Design the beam that carries the travelling head of a small press-assembly robot. One a year.

It spans between two side panels whose inner faces are 225 apart. Origin: middle of its front face. Behind it at each end stands a steel post with M3 threads at x = ±109.3, z = ±6.5. A plastic web behind is bolted through with M4 at x = ±34, ±62.5 and ±91, z = 0. On the front lie two guide rails, 12 wide, at z = ±20, each held by nine M3 screws at 25 pitch from x = -100 to 100.

The head presses downward with 32 N. The reaction lifts it at a point 54.7 ahead of the front face, and the tool's tip is 89 below the origin. The tip may move no more than 0.1 in all, and other parts need most of that.

Twist settles this piece, not bending. The reaction makes 32 × 54.7 = 1750 N mm about the beam's length. For a steel strip 52 high and 6.35 thick, J is 52 × 6.35³ / 3 = 4440 mm⁴. Between posts 218.7 apart the middle turns 1750 × 218.7 / (4 × 80,000 × 4440) = 0.27 mrad, which is 0.024 mm at the tip. At half the thickness it would be 0.19 mm and use up the whole allowance, so 6.35 stays.

The height of 52 just covers the outer edges of both rails. The length is 224.8, leaving 0.1 at each panel.

I saw it from ground flat bar, because the rails take their straightness from this face. All eighteen rail threads are cut in one set-up, so the two rails share one datum. They go right through, which avoids blind tapping. The post and web holes are plain clearance. Zinc plating protects the steel.

The part in OpenSCAD (millimetres):

```openscad
// Bridge strip.

$fn = 96;

CLEAR = [[2, 2.2], [2.5, 2.9], [3, 3.4], [4, 4.5], [5, 5.5]];
RAIL_W = 12;
RAIL_PITCH = 25;
PLATE = 6.35;
HALF = 112.5;  // middle to a side's inner face
BAR_X = HALF - PLATE / 2;
X_RAIL_Z = [185, 225];
RAIL_HOLES = [for (i = [-4:4]) RAIL_PITCH * i];
BRIDGE_Z = (X_RAIL_Z[0] + X_RAIL_Z[1]) / 2;
BRIDGE_H = X_RAIL_Z[1] - X_RAIL_Z[0] + RAIL_W;
STRIP_SCREW_Z = [-6.5, 6.5];
SIDES = [-1, 1];
WEB_BOLT_X = [for (s = SIDES, i = [0:2]) s * (34 + 28.5 * i)];
eps = 0.01;

module block(x, y, z) {
    translate([x[0], y[0], z[0]])
        cube([x[1] - x[0], y[1] - y[0], z[1] - z[0]]);
}

// Cutters along +y, open at both ends.
module holes(points, d, depth) {
    for (p = points)
        translate(p)
            rotate([-90, 0, 0])
                translate([0, 0, -eps])
                    cylinder(d = d, h = depth + 2 * eps);
}

function about(width, middle = 0) = [middle - width / 2, middle + width / 2];

module strip() {
    difference() {
        block(about(2 * HALF - 0.2), [0, PLATE], about(BRIDGE_H));
        holes([for (z = X_RAIL_Z, x = RAIL_HOLES) [x, 0, z - BRIDGE_Z]], 3, PLATE);
        holes([for (s = SIDES, z = STRIP_SCREW_Z) [s * BAR_X, 0, z]], lookup(3, CLEAR), PLATE);
        holes([for (x = WEB_BOLT_X) [x, 0, 0]], lookup(4, CLEAR), PLATE);
    }
}

strip();
```
